Between the cheeks of a robot's shoulder fork, 179 mm apart, turns the body that carries the whole arm. From the crossing of shoulder axis Y and arm axis X: a drive enters at y = -74, with a 160 mm flange seating 61 mm deep on twelve M6 screws (147 mm circle) and a 6 mm dowel, and a 130 mm body behind. Opposite, a 100 × 125 × 13 mm bearing lies from y = 71 to 84, with a 3 mm seal outside it. On X the next joint's flange offers a 118 mm bore from x = 129.5 to 144.5, with 24 radial M5 screws at x = 137. Light rings, 180 mm across, sit at y = ±74. Static loads are 380 N m about Y and 330 N m bending at the flange. Wires pass inside; spray outside. Yearly need: 200.

Two crossing hollow shapes with seats on three sides call for a casting: A356 in sand, with one core, machined at the seats only.

The barrel is about 180 mm across. Its wall is 10 to 12 mm round the drive's flange and 5.5 mm on the idle side, and the neck has 6.5 mm. The idle bearing and its seal share one 125.08 mm bore, 16 mm deep, in a 140 mm boss that reaches y = 87 and so clears the cheek by 2.5 mm.

The neck ends in a spigot of 117.86 mm outside and 102 mm inside. With the 24 tapped holes taken off, 330 N m gives about 7 MPa. The worst radial screw sees 4 × 330 / (24 × 0.118) = 470 N. Shallow recesses at both ends of the barrel take the light rings, and a 5 mm hole passes the idle side's lead.

The model, in CadQuery:

```python
"""Shoulder body."""

import math
import cadquery as cq

A2_MOUTH = 74
A3_MOUTH = 153
A2_AT = cq.Plane((0, -A2_MOUTH, 0), (1, 0, 0), (0, -1, 0))
A3_AT = cq.Plane((A3_MOUTH, 0, 0), (0, -1, 0), (-1, 0, 0))
A2_IDLE = cq.Plane((0, A2_MOUTH, 0), (1, 0, 0), (0, 1, 0))
BOND = 0.08
MILLED_SLIP = 0.14
LIGHT_WALL = 3
LIGHT_LIP = 1.5
WALL = 5.5
SPIGOT_FLANGE = 7

# The drive's seat, from the link's mouth
skin = 180  # the link's diameter at its light ring
roller_d = 160
housing_d = 130
link_seat = -61  # where the housing bears on its link
seat_end = -77
mount = (6, 12, 147)  # thread, count, diameter
mount_clearance = 6.6
dowel = 6

# The spigot that stands in the next joint's output flange
band_floor, band_end = 8.5, 23.5
band_screw = 5
band_angles = (-38, -24, -10, 10, 24, 38)  # of the radial screws in each quarter
spigot = 118
spigot_wall = 8
spigot_bore = spigot - 2 * spigot_wall

# The idle side's bearing: outside, the boss round it and how far that stands out
bearing, boss, out = 125, 140, 13
bearing_at = -3

# x, half width, half height, exponent of the section
SHOULDER_NECK_ROWS = [(20, 72, 84, 3), (60, 72, 81, 2.6), (88, 71, 73, 2.2),
                      (108, 68, 69, 2.05), (A3_MOUTH - band_end, 67, 67, 2)]
# radius, y
SHOULDER_OUTLINE = [(90, -A2_MOUTH), (92, 0), (90, A2_MOUTH)]


def arch(x, half, height, n):
    """The upper half of a link's section."""
    fine = []
    for k in range(401):
        c, s = math.cos(k * math.pi / 400), math.sin(k * math.pi / 400) * (k < 400)
        reach = (abs(c) ** n + s ** n) ** (-1 / n)
        fine.append(cq.Vector(x, half * c * reach, height * s * reach))
    run = [0]
    for a, b in zip(fine, fine[1:]):
        run.append(run[-1] + (b - a).Length)
    step = run[-1] / 14
    points = [fine[0]]
    for k in range(1, 14):
        i = max(j for j, length in enumerate(run) if length <= step * k)
        points.append(fine[i] + (fine[i + 1] - fine[i]) * ((step * k - run[i]) / (run[i + 1] - run[i])))
    points.append(fine[-1])
    return cq.Edge.makeSpline(points, tangents=[cq.Vector(0, 0, step), cq.Vector(0, 0, -step)],
                              parameters=list(range(15)), scale=False)


def even(rows, count):
    """Rows at even steps, on curves that pass through the given ones and never overshoot them."""
    steps = [math.hypot(b[0] - a[0], max(abs(v - u) for u, v in zip(a[1:3], b[1:3]))) for a, b in zip(rows, rows[1:])]
    rates = [[(v - u) / h for u, v in zip(a, b)] for a, b, h in zip(rows, rows[1:], steps)]
    slopes = [rates[0], *([2 * p * q / (p + q) if p * q > 0 else 0 for p, q in zip(a, b)] for a, b in zip(rates, rates[1:])), rates[-1]]
    rows_out = []
    for i in range(count):
        s, k = i * sum(steps) / (count - 1), 0
        while k < len(steps) - 1 and s > steps[k]:
            s, k = s - steps[k], k + 1
        t, h = s / steps[k], steps[k]
        rows_out.append([(1 + 2 * t) * (1 - t) ** 2 * a + t * (1 - t) ** 2 * h * p + t * t * (3 - 2 * t) * b + t * t * (t - 1) * h * q
                         for a, b, p, q in zip(rows[k], rows[k + 1], slopes[k], slopes[k + 1])])
    return rows_out


def inset(rows, wall):
    """The rows of the room behind a wall."""
    rows_out = []
    for k, row in enumerate(rows):
        a, b = rows[max(k - 1, 0)], rows[min(k + 1, len(rows) - 1)]
        y, z = (wall * math.hypot(1, (b[i] - a[i]) / (b[0] - a[0])) for i in (1, 2))
        rows_out.append((row[0], row[1] - y, row[2] - z, row[3]))
    return rows_out


def body(rows, wall=0, count=8):
    """A smooth solid along X through the rows."""
    arches = [arch(*row) for row in even(inset(rows, wall), count)]
    wires = [cq.Wire.assembleEdges([a, a.mirror("XY")]) for a in arches]
    return cq.Workplane(obj=cq.Solid.makeLoft(wires))


def spun(outline, wall=0):
    """A solid of revolution about Y, inside a smooth outline."""
    start, middle, end = [(wall - r, y) for r, y in outline]
    return (
        cq.Workplane("XY")
        .moveTo(0, start[1])
        .lineTo(*start)
        .threePointArc(middle, end)
        .lineTo(0, end[1])
        .close()
        .revolve(360, (0, 0, 0), (0, 1, 0))
    )


def drum(d, z0, z1, plane):
    """A cylinder on the plane's normal."""
    return cq.Workplane(plane).workplane(offset=z0).circle(d / 2).extrude(z1 - z0)


# The end of the link that stands in an output flange
spigot_end = drum(spigot - MILLED_SLIP, band_floor + 0.5, band_end + 1, A3_AT).faces(">X").edges().chamfer(0.5)
screw_depth = spigot_wall + 0.5
screw_hole = (
    cq.Workplane("XY", origin=(A3_MOUTH - (band_floor + band_end) / 2, 0, spigot / 2 - screw_depth))
    .circle(band_screw / 2)
    .extrude(screw_depth)
)
for quarter in range(0, 360, 90):
    for side in band_angles:
        spigot_end = spigot_end.cut(screw_hole.rotate((0, 0, 0), (1, 0, 0), quarter + side))

# The room inside, with metal left round the drive's seat
room_limit = (
    cq.Workplane("XY")
    .box(300, 300, 300)
    .translate((A3_MOUTH - band_end - SPIGOT_FLANGE - 150, A2_MOUTH - WALL - 150, 0))
)
room = (
    spun(SHOULDER_OUTLINE, WALL)
    .union(body(SHOULDER_NECK_ROWS, WALL + 1))
    .intersect(room_limit)
    .cut(drum(skin + 6, seat_end, 30, A2_AT))
    .union(drum(spigot_bore, band_floor, band_end + SPIGOT_FLANGE + 1, A3_AT))
)

joint_body = (
    spun(SHOULDER_OUTLINE)
    .union(body(SHOULDER_NECK_ROWS))
    .cut(drum(skin - LIGHT_WALL, -LIGHT_LIP - 0.2, 0, A2_IDLE))
    .union(drum(boss - BOND, -3, out, A2_IDLE))
    .union(spigot_end)
    .cut(room)
)

# The bores that take a drive and its light ring
for d, depth in [(skin - LIGHT_WALL, LIGHT_LIP + 0.2), (roller_d + 0.6, -link_seat), (housing_d, -seat_end)]:
    joint_body = joint_body.cut(drum(d, -depth, 0, A2_AT))

# Mounting screws, dowel and the light's lead
thread, count, mount_d = mount
seat = cq.Workplane(A2_AT).workplane(offset=link_seat)
seat_depth = link_seat - seat_end
joint_body = (
    joint_body
    .cut(seat.polarArray(mount_d / 2, 180 / count, 360, count).circle(thread / 2).extrude(-seat_depth))
    .cut(seat.center(-mount_d / 2, 0).circle(dowel / 2).extrude(-seat_depth))
    .cut(drum(mount_clearance, seat_end, link_seat, A2_AT).translate((mount_d / 2, 0, 0)))
)

# What is bored from the idle side
joint_body = (
    joint_body
    .cut(drum(bearing - 4, -WALL - 1, out, A2_IDLE))
    .cut(drum(bearing + BOND, bearing_at, out, A2_IDLE))
    .cut(drum(5, -WALL, 0, A2_IDLE).translate((mount_d / 2 + 0.5, 0, 0)))
)

result = joint_body
```
